The cage pulls a feed wire up against a fixed copper bar. It hangs round the bar and is lifted by an M4 screw that turns in place with its tip on the bar.

Measure from the pocket's centre and the board's top, z = 0. The pocket is 23 mm high and square, 8.6 mm at the board and narrowing to 8.2 mm at its top, and it alone keeps the cage from turning. The bar is 5 mm wide, runs along y and lies at z = 9.9 to 12.4. The screw's axis is at x = 0, y = 0.6. Wires of 0.5 to 10 mm² enter along y under the bar, through a throat whose sill is at z = 4.7; a gauge of 5.4 x 5.1 mm must pass. There is live copper on the board below, so don't touch it.

At 1.5 Nm the screw lifts with about 1,900 N. When the clamp is shut, a wire shouldn't slip in beneath the cage. Six go in a module, 30,000 a year.

With 1,900 N trying to pull it open, the cage should be a closed frame without a seam. I cut it from drawn 8 mm square bar of brass C360, then drill and broach the window and tap the roof. It needs no forming tool.

The window is 5.4 mm wide and 7.7 mm high: the bar's 2.5 mm plus 5.2 mm for the wire. That leaves two walls of 1.3 x 8 mm, with 1,900 / 20.8 = 91 MPa of plain tension. The corners have a 0.2 mm radius.

The floor is 4.5 mm deep. Loaded in the middle of 5.4 mm, it sees about 95 MPa in bending. Its depth has a second use: raised, it fills the throat but for 0.7 mm, so a wire can't go in below it.

The roof is 5 mm thick, 1.25 screw diameters of thread, with the hole 0.6 mm off centre to meet the screw. At its lowest the cage hangs on the bar, 0.2 mm above the board.

The model, in build123d:

```python
"""Clamp cage."""

from build123d import *

CUT = Mode.SUBTRACT
CLAMP_Y = 6.9
THROAT_W = 5.4
THROAT_TOP = 9.9
THROAT_LOW = 4.7
BAR_T = 2.5
CAGE_W, CAGE_Y, CAGE_LOW, CAGE_ROOF, CAGE_R = 8, 7.5, 0.2, 5, 0.2
SCREW_D = 4
BAR_TOP = THROAT_TOP + BAR_T
CAGE_TOP = BAR_TOP + CAGE_ROOF

with BuildPart() as cage:
    with BuildSketch(Plane.XZ):
        with Locations((0, CAGE_LOW)):
            Rectangle(CAGE_W, CAGE_TOP - CAGE_LOW, align=(Align.CENTER, Align.MIN))
        with Locations((0, THROAT_LOW)):
            RectangleRounded(THROAT_W, BAR_TOP - THROAT_LOW, CAGE_R, align=(Align.CENTER, Align.MIN), mode=CUT)
    extrude(amount=CAGE_W / 2, both=True)
    with Locations((0, CAGE_Y - CLAMP_Y, CAGE_TOP)):
        Hole(SCREW_D / 2, CAGE_ROOF)

result = cage.part
```
